A vacuum gripper picks pressed trays and oily sheet with this 40 mm cup. Some trays have a raised button under the cup's centre, 1 mm high and 14 mm wide, which must not be pressed on.

Requirements, with heights from the lip plane:
- 40 mm across the lip, at most 20 mm high.
- Level payload 1.6 kg at 60 kPa below atmosphere, with 5 m/s² of upward acceleration and a factor of two before it lets go.
- Resists sliding on flat work.
- Clamped to a flat holder face, 35 mm across, by a drilled ISO 7380-1 M6 screw on the axis, fitted from below (head 10.5 x 3.3 mm). The rubber itself seals this joint.
- The screw stays in the cup while it is being fitted.
- 50,000 a year, from a mould that may have only two halves.

The button decides the face. Ribs in one plane would land on it, so the dish is a cone and the four rings of ribs step back from 0.8 mm at the outside to 3.0 mm at the inside. With the two outer rings down, the innermost is 1.5 mm clear of the tray. Full vacuum may take that to about 1.1 mm, which needs a test. Only those two rings grip flat work, which is the price of the cone.

The load is 2 × 1.6 × 14.81 = 47 N. A 2.5 mm band seals at radius 17.5 mm, and 0.06 × π × 17.5² × 0.85 gives 49 N, the 0.85 being an allowance for lip creep.

I choose nitrile rubber for the oil, pressed and cured between two plates. The pocket narrows from 10.5 to 10 mm at its mouth to keep the screw in, and the warm rubber strips off that small undercut. The 7 mm of rubber above the head is squeezed to seal on the holder.

The model, in CadQuery:

```python
"""Cup 40."""

import cadquery as cq
from math import asin, cos, pi, radians, sin, tan


class Mount:
    """The stepped bore for the host's hollow screw."""

    def __init__(self, hole_d, mouth_d, air_bore):
        self.hole_d = hole_d
        self.mouth_d = mouth_d      # of the pocket; smaller than the head, which snaps in behind it
        self.air_bore = air_bore    # the clear passage through the screw


class Cup:
    """The sizes of one cup. Its axis is Z, and its lip lies on z = 0."""

    def __init__(self, lip_d, height, rim, skirt_slope, blend_r, boss_d, boss_draft, edge_r,
                 mount, pocket_depth, band_w, band_step,
                 dish_depth, level_floor, rings, ring_start, ring_pitch, rib_h):
        self.lip_d = lip_d
        self.height = height
        self.rim = rim                    # thickness of the lip's edge
        self.skirt_slope = skirt_slope    # degrees from the lip plane
        self.blend_r = blend_r            # from the skirt into the boss
        self.boss_d = boss_d              # at the top
        self.boss_draft = boss_draft      # degrees
        self.edge_r = edge_r              # round the top of the boss
        self.mount = mount
        self.pocket_depth = pocket_depth
        self.band_w = band_w              # the smooth sealing band
        self.band_step = band_step        # from the band into the ribbed dish
        self.dish_depth = dish_depth      # from the lip plane to the mouth of the pocket
        self.level_floor = level_floor    # the dish is level out to the last ring, so that the ribs seat together; otherwise it is one cone
        self.rings = rings                # of ribs
        self.ring_start = ring_start      # from the mouth to the middle of the first ring
        self.ring_pitch = ring_pitch
        self.rib_h = rib_h                # at the rib's middle


M6 = Mount(hole_d=5.7, mouth_d=10, air_bore=3)         # ISO 7380-1 M6 button head, 10.5 x 3.3
CUP_40 = Cup(lip_d=40, height=14, rim=0.7, skirt_slope=35, blend_r=3, boss_d=23.3, boss_draft=1, edge_r=2,
             mount=M6, pocket_depth=3, band_w=2.5, band_step=0.5,
             dish_depth=4, level_floor=False, rings=4, ring_start=1.5, ring_pitch=3, rib_h=0.6)
BAND_RISE = 0.4   # the band is a flat cone, so that its outer edge seals first
STEP_R = 0.2
LIP_LAND = 0.5    # the band's flat outer edge
LIP_R = 0.25
RIM_R = 0.4       # on the back of the rim
FLOOR_BLEND_R = 1  # from a level floor into the skirt
RIB_W = 1.4
RIB_R = 0.1       # round the rib's top
DIMPLE_D = 1.1    # the shallow round mark on each end of a rib
DIMPLE_DEPTH = 0.05
AIR_PATHS = 4
AIR_PATH_W = 2
MOUTH_R = 0.4
BEAD_H = 1        # the bead at the mouth keeps the screw in the cup
BEAD_W = 0.25     # how far the pocket widens behind it, to the size of the head
POCKET_R = 0.5    # corner of the head's seat
HOLE_R = 0.3      # leads the screw into the hole


def ring_radii(cup):
    return [cup.mount.mouth_d / 2 + cup.ring_start + i * cup.ring_pitch for i in range(cup.rings)]


def band_r(cup):
    """Radius of the sealing band's inner edge."""
    return cup.lip_d / 2 - cup.band_w


def floor_r(cup):
    """Radius from which the dish falls toward the band."""
    return ring_radii(cup)[-1] if cup.level_floor else cup.mount.mouth_d / 2


def dish_z(cup, r):
    """Height of the dish over the lip plane at radius r."""
    fall = cup.dish_depth - BAND_RISE - cup.band_step
    return cup.dish_depth - fall * max(r - floor_r(cup), 0) / (band_r(cup) - floor_r(cup))


def seat_z(cup):
    """Height of the face that the screw's head bears on."""
    return cup.dish_depth + cup.pocket_depth


def skirt_root(cup):
    """Radius and height at which the skirt's cone meets the boss."""
    rise, lean = tan(radians(cup.skirt_slope)), tan(radians(cup.boss_draft))
    z = (cup.rim + rise * ((cup.lip_d - cup.boss_d) / 2 - lean * cup.height)) / (1 - rise * lean)
    return cup.boss_d / 2 + lean * (cup.height - z), z


def polar(r, angle):
    """Point at radius r and an angle in radians."""
    return r * cos(angle), r * sin(angle)


cup = CUP_40

lip_r, hole_r, mouth_r = cup.lip_d / 2, cup.mount.hole_d / 2, cup.mount.mouth_d / 2
pocket_r, bead_z = mouth_r + BEAD_W, cup.dish_depth + BEAD_H
floor_edge = [((floor_r(cup), cup.dish_depth), FLOOR_BLEND_R)] if cup.level_floor else []
corners = [  # of the half section, each with its radius
    ((lip_r, 0), LIP_R),
    ((lip_r, cup.rim), RIM_R),
    (skirt_root(cup), cup.blend_r),
    ((cup.boss_d / 2, cup.height), cup.edge_r),
    ((hole_r, cup.height), 0),
    ((hole_r, seat_z(cup)), HOLE_R),
    ((pocket_r, seat_z(cup)), POCKET_R),
    ((pocket_r, bead_z + BEAD_W), 0),
    ((mouth_r, bead_z), 0),
    ((mouth_r, cup.dish_depth), MOUTH_R),
    *floor_edge,
    ((band_r(cup), BAND_RISE + cup.band_step), STEP_R),
    ((band_r(cup), BAND_RISE), STEP_R),
    ((lip_r - LIP_LAND, 0), 0),
]

# The ribs between two air paths: flat tops, round ends, and a dimple on each end
ribs = cq.Workplane("XY")
for r in ring_radii(cup):
    start = asin((AIR_PATH_W + RIB_W) / 2 / r)
    middle = pi / AIR_PATHS
    end = 2 * middle - start
    inner, outer = r - RIB_W / 2, r + RIB_W / 2
    top = dish_z(cup, r) - cup.rib_h
    rib = (
        cq.Workplane("XY", origin=(0, 0, top))
        .moveTo(*polar(inner, start))
        .threePointArc(polar(inner, middle), polar(inner, end))
        .tangentArcPoint(polar(outer, end), relative=False)
        .threePointArc(polar(outer, middle), polar(outer, start))
        .tangentArcPoint(polar(inner, start), relative=False)
        .close()
        .extrude(dish_z(cup, r - RIB_W) - top)
        .faces("<Z").edges().fillet(RIB_R)
    )
    dimples = (
        cq.Workplane("XY", origin=(0, 0, top))
        .pushPoints([polar(r, start), polar(r, end)])
        .circle(DIMPLE_D / 2)
        .extrude(DIMPLE_DEPTH)
    )
    ribs.add(rib.cut(dimples))

# Boss, skirt, sealing band, dish and stepped bore
points = [point for point, _ in corners]
section = cq.Sketch().polygon(points + points[:1])
for (x, z), radius in corners:
    if radius:
        section = section.vertices(cq.selectors.NearestToPointSelector((x, z, 0))).fillet(radius).reset()
part = cq.Workplane("XZ").placeSketch(section).revolve(360, (0, 0, 0), (0, 1, 0))

# The rings of ribs, parted by the air paths
for i in range(AIR_PATHS):
    part = part.union(ribs.rotate((0, 0, 0), (0, 0, 1), i * 360 / AIR_PATHS))

result = part
```
